A spraying drone's frame is two level 7075 plates, 1.9 mm thick and 60 mm apart. Between a hatch and the tank opening the upper plate narrows to a strip 24 mm wide and 132 mm long. Design the piece that supports this strip.

- Load: thrust on the left and right arms presses up to 1.96 kN along the strip. It must not buckle.
- Datum: the hatch's rear edge, on the centreline. The tank opening begins 24 mm behind it.
- A power board lies between the plates and ends 10 mm behind the datum. Shield it from drips off the tank.
- Cables turn round both ends into the frame's side rails, which start just behind; their inner faces lie 134 mm left and right of the centreline. Leave at least 40 mm free inside these lines.
- Both plates may be drilled along the strip.
- Wet with pesticide; 1,500 a year.

If its ends can tilt, the strip alone buckles over 132 mm at about 0.55 kN, well under 1.96. Holding it at mid-length as well halves the free length: with bolts 66 mm apart it stands 2.2 kN, even if the rest of the plate takes no share.

So the piece is a box rail 160 mm long and 60 mm high, with holes at its middle and 66 mm to each side. It is sawn from 6061 box section and drilled. The tall closed wall also shields the board.

The width is 12 mm, in the 14 mm between board and tank opening. Walls of 1.2 mm leave 9.6 mm inside, enough for an 8 mm spacer tube round each bolt. The holes are 8.1 mm for these tubes, which take the bolts' squeeze so that the thin walls don't cave in. At 160 mm long, the rail leaves 54 mm at each end for the cables.

CAD program (CadQuery, mm):

```python
"""Cross rail. Keeps both plates flat between the side roots, and walls the distribution board off from the tank's opening.

Drawn along y from the middle of one end, z up. In the frame it lies crosswise, its middle on the centreline and 18 mm behind the hatch's rear edge.
CROSS_RAIL_Y counts from the frame's own origin, 24 mm ahead of that edge."""

import cadquery as cq

GAP = 60  # between the frame plates
RAIL_R = 0.5
SPACER_HOLE = 8.1
CROSS_RAIL_Y, CROSS_RAIL_W, CROSS_RAIL_L, CROSS_RAIL_WALL, CROSS_BOLT_X = 42, 12, 160, 1.2, 66  # carries the side arms' moment past the hatch

CROSS_BOLTS = [(k * CROSS_BOLT_X, CROSS_RAIL_Y) for k in (-1, 0, 1)]
CROSS_RAIL_BOLTS = [CROSS_RAIL_L / 2 + x for x, _ in CROSS_BOLTS]
length = CROSS_RAIL_L
wall = CROSS_RAIL_WALL
bolts = CROSS_RAIL_BOLTS
wide = CROSS_RAIL_W

bore = (
    cq.Workplane("XY")
    .box(wide - 2 * wall, length, GAP - 2 * wall, centered=(True, False, True))
    .edges("|Y")
    .fillet(RAIL_R)
)
holes = cq.Workplane("XY").pushPoints([(0, y) for y in bolts]).circle(SPACER_HOLE / 2).extrude(GAP, both=True)

rail = (
    cq.Workplane("XY")
    .box(wide, length, GAP, centered=(True, False, True))
    .edges("|Y")
    .fillet(wall + RAIL_R)
    .cut(bore)
    .cut(holes)
)

result = rail
```
